A drone's top shell has a socket for an optional sensor, and this lid covers it until the sensor is fitted. It lies in a well 28.4 mm wide and 39.5 mm long with 3 mm corners. Take the well's floor as z 0 and its front edge as y 0. The surrounding skin is crowned: on the centre line it stands at z 6.4 in front and about 5 at the rear, and it is about 1 mm lower at the sides. The lid should be flush with it. The floor is 1.2 mm thick and has two windows, each 4.1 mm long and centred at y 18, reaching from 10.2 to 12.9 mm either side of the centre line. The owner must open it with a fingernail, without tools, and it must stay shut in flight. It lives outdoors in sunlight. Yearly need: 50,000.

Opening by fingernail rules out screws, so the lid snaps in. It is an ASA moulding, for sunlight, with a 1.2 mm skin and a rim that stands on the well's floor with 0.15 mm of play round it.

Two hooks, 3.5 mm wide and 1.1 mm thick, go through the windows and catch 0.35 mm under their outer edges. About 5.4 mm of each hook is free to bend, so the strain is 1.5 × 1.1 × 0.35 / 5.4² = 2%. The catching faces slope, so a firm pull cams the hooks inward and lets go.

A 10 mm slot in each side does two jobs. The mould reaches down through it to form the barb, which saves a slide, and behind the hook it leaves about 5 mm of free edge for the fingernail.

The model, in CadQuery:

```python
"""Hatch, drawn where it sits in the drone: the well's floor is at z 76.2 and its front edge at y -47, with y toward the rear."""

import math
import cadquery as cq

WALL, LEAST_DRAFT = 1.2, 0.6
PLAY = 0.15
# y, height of the crown, then x and z of the deck's edge and of the wing's edge
SKIN = [(-122, 73.6, 18.0, 73.0, 27.5, 72.8), (-113, 76.3, 19.0, 75.7, 28.7, 76.0),
        (-104, 78.2, 19.6, 77.1, 29.6, 77.6), (-90, 80.3, 20.5, 78.5, 30.9, 78.5),
        (-72, 81.9, 21.0, 79.5, 32.2, 79.0), (-55, 82.6, 21.0, 80.0, 33.0, 78.8),
        (-47, 82.6, 21.0, 80.2, 32.4, 72.5), (-39, 82.5, 20.8, 80.3, 30.0, 64.5),
        (-29, 82.3, 20.5, 80.2, 27.0, 62.0), (-14, 81.7, 20.2, 79.5, 26.4, 62.3),
        (8, 80.0, 20.0, 78.1, 26.2, 63.6), (31, 77.6, 19.6, 76.0, 26.1, 65.3)]
SKIN_FOOT, SKIN_STEPS = 52, 44
HATCH_X, HATCH_Y, HATCH_R, WELL_Z = 14.2, (-47, -7.5), 3, 76.2
HATCH_SLOT = (-32, -22)  # at each side: the hook ahead, and behind it a free edge for a fingernail
HOOK_Y, HOOK_WIDE, HOOK_THICK, BARB, BARB_RELEASE = -29, 3.5, 1.1, 0.35, 35  # the last: of the catching face to the pull


def tan(degrees):
    return math.tan(math.radians(degrees))


def even(rows, count):
    """Rows at even steps of their first number, on curves through the given rows that never overshoot them."""
    rates = [[(v - u) / (b[0] - a[0]) for u, v in zip(a, b)] for a, b in zip(rows, rows[1:])]
    slopes = [rates[0], *([2 * p * q / (p + q) if p * q > 0 else 0 for p, q in zip(a, b)] for a, b in zip(rates, rates[1:])), rates[-1]]
    out = []
    for i in range(count):
        s = rows[0][0] + (rows[-1][0] - rows[0][0]) * i / (count - 1)
        k = max(j for j in range(len(rows) - 1) if rows[j][0] <= s)
        h = rows[k + 1][0] - rows[k][0]
        t = (s - rows[k][0]) / h
        out.append([(1 + 2 * t) * (1 - t) ** 2 * a + t * (1 - t) ** 2 * h * p + t * t * (3 - 2 * t) * b + t * t * (t - 1) * h * q
                    for a, b, p, q in zip(rows[k], rows[k + 1], slopes[k], slopes[k + 1])])
    return out


def skin(inset=0.0):
    """The crowned deck of the sculpted top, as a solid down to the foot."""
    sections = []
    for y, crown, xd, zd, xw, zw in even(SKIN, SKIN_STEPS):
        a = cq.Vector(xd, 2 * (zd - crown)).normalized()
        b = cq.Vector(xw - xd, zw - zd).normalized()
        across = a + b
        deck = cq.Vector(xd, zd) + cq.Vector(across.y, -across.x) * (inset / (1 + a.dot(b)))
        sections.append(
            cq.Workplane("XZ", origin=(0, y, 0))
            .moveTo(deck.x, SKIN_FOOT)
            .lineTo(deck.x, deck.y)
            .bezier([(0, 2 * (crown - inset) - deck.y), (-deck.x, deck.y)], includeCurrent=True)
            .lineTo(-deck.x, SKIN_FOOT)
            .close()
            .val()
        )
    return cq.Workplane(obj=cq.Solid.makeLoft(sections))


def hatch_prism(z, inset):
    """The hatch's rounded outline, moved in by inset at height z and narrowing upward."""
    outline = (
        cq.Sketch()
        .rect(2 * (HATCH_X - inset), HATCH_Y[1] - HATCH_Y[0] - 2 * inset)
        .vertices()
        .fillet(HATCH_R - inset)
    )
    return (
        cq.Workplane("XY", origin=(0, sum(HATCH_Y) / 2, z))
        .placeSketch(outline)
        .extrude(90 - z, taper=LEAST_DRAFT)
    )


HOOK_X, HOOK_CATCH = HATCH_X - 1.4, WELL_Z - WALL + 0.05
BARB_X = HOOK_X + 0.1 + BARB
BARB_Z = HOOK_CATCH - (BARB_X - HOOK_X) / tan(BARB_RELEASE)


def hatch_slot():
    side = [(HOOK_X - 0.16, 90), (HOOK_X, HOOK_CATCH), (BARB_X, BARB_Z), (HATCH_X + 1, BARB_Z), (HATCH_X + 1, 90)]
    (y0, y1), z0, z1 = HATCH_SLOT, BARB_Z - 1, 91
    spread = (z1 - z0) * tan(LEAST_DRAFT)
    drafted = (
        cq.Workplane("YZ")
        .polyline([(y0, z0), (y1, z0), (y1 + spread, z1), (y0 - spread, z1)])
        .close()
        .extrude(20)
    )
    return (
        cq.Workplane("XZ", origin=(0, HATCH_Y[1], 0))
        .polyline(side)
        .close()
        .extrude(HATCH_Y[1] - HATCH_Y[0])
        .intersect(drafted)
    )


def hatch_hook():
    tip = BARB_Z - 1.6
    hook = [(HOOK_X - HOOK_THICK - 0.05, 81), (HOOK_X - HOOK_THICK + 0.05, tip), (HOOK_X - 0.15, tip), (BARB_X, BARB_Z - 0.3), (BARB_X, 81)]
    y0, y1, z0, z1 = HOOK_Y - HOOK_WIDE / 2, HOOK_Y + HOOK_WIDE / 2, tip - 1, 80.6
    narrowing = (z1 - z0) * tan(LEAST_DRAFT)
    drafted = (
        cq.Workplane("YZ")
        .polyline([(y0 + narrowing, z0), (y1 - narrowing, z0), (y1, z1), (y0, z1)])
        .close()
        .extrude(20)
    )
    return (
        cq.Workplane("XZ", origin=(0, y1, 0))
        .polyline(hook)
        .close()
        .extrude(HOOK_WIDE)
        .intersect(drafted)
    )


def make_hatch():
    """Flush lid of the obstacle sensor's socket. A fingernail in a side slot lifts it by its free edge, and the sloping barbs let go."""
    room = hatch_prism(WELL_Z - 1, WALL + PLAY).intersect(skin(WALL))
    hook, slot = hatch_hook(), hatch_slot()
    return (
        hatch_prism(WELL_Z, PLAY)
        .intersect(skin())
        .cut(room)
        .union(hook)
        .union(hook.mirror("YZ"))
        .cut(slot)
        .cut(slot.mirror("YZ"))
    )


result = make_hatch()
```
